10,000 bodies a year are needed to hold a model servo's drive in a 41×21 panel opening, by four 4.5 fixings on 48×10 (all mm). From the base's centre, x toward the output and z up, each locates a 17 motor at x −8.85, face at z 18.8, on two M1.6 screws at y ±5; a 12×3 bearing at x 10, z 18.6, with a sensor's 8.5 pilot below at z 14.5, on two M1.6 at x 13, y ±5.6; a 4.5 pin seat at x −0.75, z 19.2 to 22; a 1.5 pin at x −9.75 from z 24.7, over the motor's pinion and inside a gear bored 7.2; covers at z 2 and 29, on M2 screws at 35×15 and, for the upper one, two M1.6 at x 3.1, y ±7.85; a 16.3 wide control board, its top at z 2.8; and a 5.8 lead grommet at the output end. Wheels of 14.4 to 16.7 turn on these axes. It takes up to 570 N at the bearing, stops a lug (radius 8.3, 50° wide, underside at z 22.1, 4.6 N m) at 95° each way from +x, and sees splashes and dust.

The motor, sensor, lower bearing and both pins hang on one deck, so I mill the body from 6061-T6 bar and cut the bearing and pin seats from the gear side in one holding. The deck is 3 mm thick over the motor and 7.3 mm under the output, where the bearing and the sensor's pilot share it.

The small pin needs a foot above the motor's pinion. A 6.6 mm tower gives it one: hollow to z 23.4 for the pinion, solid above but for the pin's hole, and 0.3 mm clear of the gear round it. Its side toward the centre is cut back so that the neighbouring wheel drops straight in.

Two shoulders on the deck stop the lug. 630 N on 2 x 2.15 mm is 147 MPa, which the alloy stands.

Walls beside the motor are 1.5 mm, or 1.05 mm under the outside grooves. Each end has a recess with a 20° lead-in, so that a cover's seal slides in. The fixing holes run out to the tab ends as slots.

The model, in CadQuery:

```python
"""Middle case."""

import math
import cadquery as cq

LENGTH = 40
WIDTH = 20
CORNER_R = 2
BOTTOM_JOINT, TOP_JOINT = 2, 29
OUTPUT_X = 10
SCREW_X, SCREW_Y = 17.5, 7.5
TOP_RELIEF = 34.3
BOTTOM_RELIEF = 1.3
MIDDLE_X = 3.1
MIDDLE_Y = 7.85
TAB_LENGTH, TAB_WIDTH, TAB_BOTTOM, TAB_TOP, TAB_R, TAB_BLEND = 54, 18, 25.3, 27.8, 2, 6
MOUNT_X, MOUNT_Y, MOUNT_D, MOUNT_SLOT, MOUNT_BLEND = 48, 10, 4.5, 2.8, 0.8  # standard servo mount, four holes on 48 x 10
PIP_D, PIP_OUT = 3, 0.7
GROOVES, GROOVE_LOW, GROOVE_PITCH, GROOVE_W, GROOVE_DEPTH = 6, 6.55, 3.1, 1.5, 0.45
GROOVE_LONG, GROOVE_SHORT, GROOVE_RUNOUT_R = 4.6, 14.5, 6  # x at which a groove leaves each long face
WALL, RIM = 1.5, 0.5
TOP_SEAT, BOTTOM_SEAT = 27.4, 2.8  # floors of the two recesses
LEAD_IN = 0.3
SMALL_LEAD_IN = 0.2
RING_LEAD_ANGLE = 20
RIM_LEAD = 0.35
MOTOR_FACE, SENSOR_FACE, DECK_TOP = 18.8, 14.5, 21.8  # the deck holds the lower pin seat and the lower bearing
TOWER_D, CHAMBER_D, CHAMBER_TOP = 6.6, 4.2, 23.4  # the tower stands over the motor pinion and carries the second pin
MOTOR_WEB, BAY_W, BAY_CORNER, BAY_R = 1.1, 15.4, 22.3, 3.2  # bay of the sensor, narrower than the board; its corners are cut at x + y
TAG_ROOM_W, TAG_ROOM_TOP, TAG_ROOM_R = 13.4, 3.7, 1.3  # the motor's tags pass under the web
WHEEL_ROOM_R = 7.45
CUSP_R = 1
PIP_BLEND = 1.1
STOP_ANGLE, STOP_TOP, STOP_RELIEF_R = 95, 24.25, 1.1  # two shoulders of the deck stop the output
M16_CLEAR = 1.7
DECK_SINK_D = 3.4
DECK_SINK = 1.6
TAP_PAST = 0.7
DRILL_PAST = 1.4
FIRST_MODULE, THIRD_MODULE, LAST_MODULE = 0.3, 0.4, 0.5
MOTOR_PINION, FIRST_WHEEL = 7, 47  # teeth
SECOND_PINION, THIRD_WHEEL = 10, 35
THIRD_PINION, OUTPUT_WHEEL = 11, 32
FIRST_WHEEL_BOTTOM = 22
SEAT_L = 2.8
LOWER_SEAT = FIRST_WHEEL_BOTTOM - SEAT_L
CENTRE_PIN_SEAT_D = 4.5  # the pin lies in a bronze seat at each end
SECOND_PIN_BOTTOM = 24.7  # the pin is pressed into the tower, down to the step that the reamer leaves
SECOND_HOLE, SECOND_PILOT = 1.48, 1.3
EDGE = 0.15  # on the ends of pins and bores


def centres(module, pinion, wheel):
    return module * (pinion + wheel) / 2


CENTRE_X = OUTPUT_X - centres(LAST_MODULE, THIRD_PINION, OUTPUT_WHEEL)
SECOND_X = CENTRE_X - centres(THIRD_MODULE, SECOND_PINION, THIRD_WHEEL)
MOTOR_X = CENTRE_X - centres(FIRST_MODULE, MOTOR_PINION, FIRST_WHEEL)
BEARING_D = 12
BEARING_SEAT_D = BEARING_D - 0.01
LOWER_BEARING = 18.6
BEARING_WAY_D = 12.6
RING_ROOM_D = 8.5
LUG_HALF_ANGLE = 25
MOTOR_D = 17
MOTOR_SCREWS = 10
TAG_X = -0.6
POT_FLANGE_T = 1
POT_SCREW_X = 3
POT_SCREWS = 11.2
NOTCH_W, NOTCH_TOP = 5.8, 5.3
TOP_SCREW_D, TOP_SCREW_L = 2, 10
BOTTOM_SCREW_D, BOTTOM_SCREW_L = 2, 5  # low head
MIDDLE_SCREW_D, MIDDLE_SCREW_L = 1.6, 10  # ISO 4762
DECK_SCREW_D, DECK_SCREW_L = 1.6, 3  # ISO 7045
CORNERS = [(sx * SCREW_X, sy * SCREW_Y) for sx, sy in ((1, 1), (-1, 1), (-1, -1), (1, -1))]
MIDDLES = [(MIDDLE_X, side * MIDDLE_Y) for side in (1, -1)]
MOUNTS = [(sx * MOUNT_X / 2, sy * MOUNT_Y / 2) for sx, sy in ((1, 1), (1, -1), (-1, -1), (-1, 1))]
MOTOR_HOLES = [(MOTOR_X, side * MOTOR_SCREWS / 2) for side in (1, -1)]
POT_HOLES = [(OUTPUT_X + POT_SCREW_X, side * POT_SCREWS / 2) for side in (1, -1)]
UP, DOWN = 1, -1


def level(z, x=0):
    return cq.Workplane("XY", origin=(x, 0, z))


def polar(r, degrees):
    return r * math.cos(math.radians(degrees)), r * math.sin(math.radians(degrees))


def cylinder(x, d, bottom, top):
    return level(bottom, x).circle(d / 2).extrude(top - bottom)


def rim_edge(part, d, z):
    """The round edges of that diameter at that height."""
    return part.edges("%CIRCLE").filter(lambda e: abs(2 * e.radius() - d) < 1e-4 and abs(e.Center().z - z) < 1e-4)


def rounded(length, width, r):
    return cq.Sketch().rect(length, width).vertices().fillet(r)


def case_outline(inset=0):
    return rounded(LENGTH - 2 * inset, WIDTH - 2 * inset, CORNER_R - inset)


def case_block(bottom, top, inset=0):
    return level(bottom).placeSketch(case_outline(inset)).extrude(top - bottom)


def tabs():
    """Case and both tabs; each tab's edge sweeps out into the case's corner."""
    return (
        level(TAB_BOTTOM)
        .placeSketch(rounded(TAB_LENGTH, TAB_WIDTH, TAB_R))
        .extrude(TAB_TOP - TAB_BOTTOM)
        .union(case_block(TAB_BOTTOM, TAB_TOP))
        .edges("|Z")
        .filter(lambda e: abs(abs(e.Center().y) - TAB_WIDTH / 2) < 1e-4 and abs(e.Center().x) < LENGTH / 2)
        .fillet(TAB_BLEND)
    )


def mounts():
    """Four holes, each blended into a slot that runs out past the tab's end."""
    height = TAB_TOP - TAB_BOTTOM
    slots = level(TAB_BOTTOM).rarray(TAB_LENGTH, MOUNT_Y, 2, 2).rect(TAB_LENGTH - MOUNT_X, MOUNT_SLOT).extrude(height)
    return (
        level(TAB_BOTTOM)
        .pushPoints(MOUNTS)
        .circle(MOUNT_D / 2)
        .extrude(height)
        .union(slots)
        .edges("|Z")
        .filter(lambda e: MOUNT_X / 2 < abs(e.Center().x) < TAB_LENGTH / 2 and abs(abs(e.Center().y) - MOUNT_Y / 2) > 0.1)
        .fillet(MOUNT_BLEND)
    )


def rim():
    return (
        case_block(TAB_TOP, TOP_JOINT)
        .union(cylinder(LENGTH / 2 + PIP_OUT - PIP_D / 2, PIP_D, TAB_TOP, TOP_JOINT))
        .edges("|Z")
        .filter(lambda e: e.Center().x > LENGTH / 2 - 0.01 and 0.1 < abs(e.Center().y) < PIP_D)
        .fillet(PIP_BLEND)
    )


GROOVE_RUNOUT = math.sqrt(GROOVE_RUNOUT_R**2 - (GROOVE_RUNOUT_R - GROOVE_DEPTH) ** 2)


def groove(z):
    """One groove at each end; the second is the first after half a turn."""
    face = WIDTH / 2
    x, y = LENGTH / 2 - GROOVE_DEPTH, face - GROOVE_DEPTH
    r = CORNER_R - GROOVE_DEPTH
    band = (
        level(z)
        .moveTo(GROOVE_LONG, -face)
        .radiusArc((GROOVE_LONG + GROOVE_RUNOUT, -y), GROOVE_RUNOUT_R)
        .lineTo(x - r, -y)
        .radiusArc((x, r - y), -r)
        .lineTo(x, y - r)
        .radiusArc((x - r, y), -r)
        .lineTo(GROOVE_SHORT + GROOVE_RUNOUT, y)
        .radiusArc((GROOVE_SHORT, face), GROOVE_RUNOUT_R)
        .lineTo(GROOVE_SHORT, WIDTH)
        .lineTo(LENGTH, WIDTH)
        .lineTo(LENGTH, -WIDTH)
        .lineTo(GROOVE_LONG, -WIDTH)
        .close()
        .extrude(GROOVE_W)
    )
    return band.union(band.rotate((0, 0, 0), (0, 0, 1), 180))


def gear_bay():
    """A round room about each axis; the middle screws stand in the waist."""
    return (
        level(DECK_TOP)
        .pushPoints([(SECOND_X, 0), (OUTPUT_X, 0)])
        .circle(WIDTH / 2 - WALL)
        .extrude(TOP_SEAT - DECK_TOP)
        .union(cylinder(CENTRE_X, 2 * WHEEL_ROOM_R, DECK_TOP, TOP_SEAT))
        .edges("|Z")
        .filter(lambda e: abs(e.Center().y) > 1)
        .fillet(CUSP_R)
    )


def tower():
    """The tower stands back from the first wheel, which drops straight onto its pin."""
    return cylinder(SECOND_X, TOWER_D, DECK_TOP, TOP_SEAT).cut(cylinder(CENTRE_X, 2 * WHEEL_ROOM_R, DECK_TOP, TOP_SEAT))


def stop_relief(side):
    """Room for the tip of the lug, where each stop face meets the wall."""
    angle, reach = STOP_ANGLE + LUG_HALF_ANGLE, WIDTH / 2 - WALL
    return (
        level(DECK_TOP)
        .center(reach - STOP_RELIEF_R / 2, -side * STOP_RELIEF_R)
        .slot2D(3 * STOP_RELIEF_R, 2 * STOP_RELIEF_R)
        .extrude(TOP_SEAT - DECK_TOP)
        .rotate((0, 0, 0), (0, 0, 1), side * angle)
        .translate((OUTPUT_X, 0, 0))
    )


def stops():
    """The two shoulders between the first wheel and the way of the lug; the lower bearing passes between them."""
    angle = STOP_ANGLE + LUG_HALF_ANGLE
    middle = cq.Vector(OUTPUT_X - BEARING_D / 2, 0, (DECK_TOP + STOP_TOP) / 2)
    return (
        level(DECK_TOP, OUTPUT_X)
        .polyline([(0, 0), polar(WIDTH, angle), polar(WIDTH, -angle)])
        .close()
        .extrude(STOP_TOP - DECK_TOP)
        .intersect(cylinder(OUTPUT_X, 2 * (WIDTH / 2 - WALL + 0.5), DECK_TOP, STOP_TOP))
        .cut(cylinder(OUTPUT_X, BEARING_WAY_D, DECK_TOP, STOP_TOP))
        .cut(cylinder(CENTRE_X, 2 * WHEEL_ROOM_R, DECK_TOP, STOP_TOP))
        .edges("|Z")
        .sort(lambda e: (e.Center() - middle).Length)[:2]
        .fillet(LEAD_IN)
    )


def board_bay():
    half_length, half_width = LENGTH / 2 - WALL, BAY_W / 2
    web_r = MOTOR_D / 2 + MOTOR_WEB
    web_x = MOTOR_X + math.sqrt(web_r**2 - half_width**2)
    return (
        level(BOTTOM_SEAT)
        .moveTo(web_x, -half_width)
        .lineTo(BAY_CORNER - half_width, -half_width)
        .lineTo(half_length, half_length - BAY_CORNER)
        .lineTo(half_length, BAY_CORNER - half_length)
        .lineTo(BAY_CORNER - half_width, half_width)
        .lineTo(web_x, half_width)
        .threePointArc((MOTOR_X + web_r, 0), (web_x, -half_width))
        .close()
        .extrude(SENSOR_FACE - BOTTOM_SEAT)
        .edges("|Z")
        .fillet(BAY_R)
    )


TOP_THREAD = TOP_SEAT - (TOP_RELIEF - TOP_SCREW_L) + TAP_PAST
MIDDLE_THREAD = TOP_SEAT - (TOP_RELIEF - MIDDLE_SCREW_L) + TAP_PAST
BOTTOM_THREAD = BOTTOM_RELIEF + BOTTOM_SCREW_L - BOTTOM_SEAT + TAP_PAST
SENSOR_THREAD = DECK_SCREW_L - POT_FLANGE_T + TAP_PAST
PITCH = {2: 0.4, 1.6: 0.35}

case = case_block(BOTTOM_JOINT, TAB_BOTTOM)
for k in range(GROOVES):
    case = case.cut(groove(GROOVE_LOW + k * GROOVE_PITCH))
case = case.union(tabs()).union(rim()).cut(mounts())

# Recesses for the covers' spigots
case = case.cut(case_block(TOP_SEAT, TOP_JOINT, RIM)).cut(case_block(BOTTOM_JOINT, BOTTOM_SEAT, RIM))

# The walls slope at both ends, so that a case ring slides over them
ring_lead_in = (
    level(BOTTOM_JOINT)
    .placeSketch(case_outline(RIM - RIM_LEAD * math.tan(math.radians(RING_LEAD_ANGLE))))
    .extrude(RIM_LEAD, taper=RING_LEAD_ANGLE)
)
case = case.cut(ring_lead_in).cut(ring_lead_in.mirror("XY", (0, 0, (BOTTOM_JOINT + TOP_JOINT) / 2)))

# Gear bay with the tower and the stops
case = case.cut(gear_bay())
for side in (1, -1):
    case = case.cut(stop_relief(side))
case = case.union(tower()).union(stops())

# Motor bore, board bay and the grommet's notch
case = case.cut(cylinder(MOTOR_X, MOTOR_D, BOTTOM_SEAT, MOTOR_FACE)).cut(cylinder(MOTOR_X, CHAMBER_D, BOTTOM_SEAT, CHAMBER_TOP))
case = rim_edge(case, MOTOR_D, BOTTOM_SEAT).chamfer(SMALL_LEAD_IN)
case = case.cut(board_bay())
case = case.cut(level(BOTTOM_SEAT, TAG_X).placeSketch(rounded(MOTOR_D / 2, TAG_ROOM_W, TAG_ROOM_R)).extrude(TAG_ROOM_TOP - BOTTOM_SEAT))
case = case.cut(level(BOTTOM_JOINT, LENGTH / 2).rect(4 * WALL, NOTCH_W).extrude(NOTCH_TOP - BOTTOM_JOINT))

# Seats of the lower bearing, the sensor's pilot and the pins
for x, d, floor in ((OUTPUT_X, BEARING_SEAT_D, LOWER_BEARING), (OUTPUT_X, RING_ROOM_D, SENSOR_FACE), (CENTRE_X, CENTRE_PIN_SEAT_D, LOWER_SEAT)):
    case = case.cut(cylinder(x, d, floor, DECK_TOP))
cone_h = (BEARING_WAY_D - BEARING_SEAT_D) / 2
case = case.cut(cq.Workplane(obj=cq.Solid.makeCone(BEARING_SEAT_D / 2, BEARING_WAY_D / 2, cone_h, cq.Vector(OUTPUT_X, 0, DECK_TOP - cone_h))))
case = case.cut(cylinder(SECOND_X, SECOND_HOLE, SECOND_PIN_BOTTOM, TOP_SEAT)).cut(cylinder(SECOND_X, SECOND_PILOT, CHAMBER_TOP, TOP_SEAT))
case = rim_edge(case, CENTRE_PIN_SEAT_D, DECK_TOP).chamfer(EDGE)
case = rim_edge(case, SECOND_HOLE, TOP_SEAT).chamfer(EDGE)

# Screw holes
for d, depth in ((M16_CLEAR, DECK_TOP - MOTOR_FACE), (DECK_SINK_D, DECK_SINK)):
    case = case.cut(level(DECK_TOP).pushPoints(MOTOR_HOLES).circle(d / 2).extrude(-depth))
for places, mouth, size, thread, way in ((CORNERS, TOP_SEAT, TOP_SCREW_D, TOP_THREAD, DOWN), (MIDDLES, TOP_SEAT, MIDDLE_SCREW_D, MIDDLE_THREAD, DOWN),
                                         (CORNERS, BOTTOM_SEAT, BOTTOM_SCREW_D, BOTTOM_THREAD, UP), (POT_HOLES, SENSOR_FACE, DECK_SCREW_D, SENSOR_THREAD, UP)):
    for d, depth in ((size, thread), (size - PITCH[size], thread + DRILL_PAST - TAP_PAST)):
        case = case.cut(level(mouth).pushPoints(places).circle(d / 2).extrude(way * depth))

result = case
```
